- Nine of these stand in a row in a breaker's line pole and split the arc of a fault, up to 6 kA at 230 V, into short arcs of roughly 25 V each. That makes 1.8 million a year.
- Datum: the lower edge of two fibre cheeks, midway between them. The arc comes from below.
- Cheeks: 1 mm thick, 18 high, inner faces 13 mm apart. They must hold the plates without further parts.
- Slots in each cheek: 0.8 x 2.95 mm, centred 4.5 and 13.5 mm up, at 1.8 mm pitch along the row.
- The case leaves 15.4 mm across the cheeks.
- An arc runner stands at each end of the row, 1.6 mm from the first plate and 1.4 mm from the last. The arc's two feet climb them.
- The plates must draw the arc in and stay insulated from each other. Hot gas passes between them and leaves at the top.

Steel attracts an arc, because the arc's own field runs more easily through it. So the plates are blanked from steel strip, then nickel-plated.

- **Thickness:** 0.8 mm fills the slot and leaves 1.0 mm between plates for the arc and its gas. Nine plates make ten gaps, eight between them and one to the runner at each end, or about 250 V.
- **Body:** 13 x 17 mm, which spans the cheeks and keeps 0.5 mm inside their lower and upper edges.
- **V at the mouth:** 5.9 mm wide at the edge and 5.1 deep, with a rounded point. With steel on both sides and above, the arc is pulled up toward the point, away from the contacts.
- **Tabs:** two on each side, 3 mm wide and 1 mm long. They are 0.05 mm wider than the slots are long, so the cheeks grip them. They end flush with the cheeks' outer faces, 15 mm across, and the stack fits the 15.4 mm room.
- **Symmetry:** left and right are alike, so a plate can go in with either face forward. At 1.8 million a year that saves sorting by face. But the tabs also lie evenly about the plate's mid-height, so a plate fits upside down too, and would then meet the arc with a straight edge. The feeder must turn every V down, and a camera must see nine Vs from below as each stack goes into the case.

The model, in CadQuery:

```python
"""Arc plate."""

import cadquery as cq

ARC_T, ARC_TAB, CHEEK_T = 0.8, 3, 1
length, half, tabs = 18, 6.5, (4.5, 13.5)
mouth, deep = 2.6, 7

# A V at the mouth draws the arc in; the tabs stand in the cheeks.
edge = [(0, deep), (mouth, 0.5), (half, 0.5)]
for y in tabs:
    edge += [
        (half, y - ARC_TAB / 2),
        (half + CHEEK_T, y - ARC_TAB / 2),
        (half + CHEEK_T, y + ARC_TAB / 2),
        (half, y + ARC_TAB / 2),
    ]
edge.append((half, length - 0.5))
outline = edge + [(-x, y) for x, y in edge[:0:-1]]

arc_plate = (
    cq.Workplane("XY")
    .polyline(outline)
    .close()
    .extrude(ARC_T / 2, both=True)
)

# the root of the V, the corners at both ends, the corners of the tabs
arc_plate = (
    arc_plate.edges("|Z")
    .edges(cq.selectors.NearestToPointSelector((0, deep, 0)))
    .fillet(0.8)
)
arc_plate = arc_plate.edges("|Z").edges("<Y or >Y").fillet(0.5)
arc_plate = arc_plate.edges("|Z").edges("<X or >X").fillet(0.4)

result = arc_plate
```
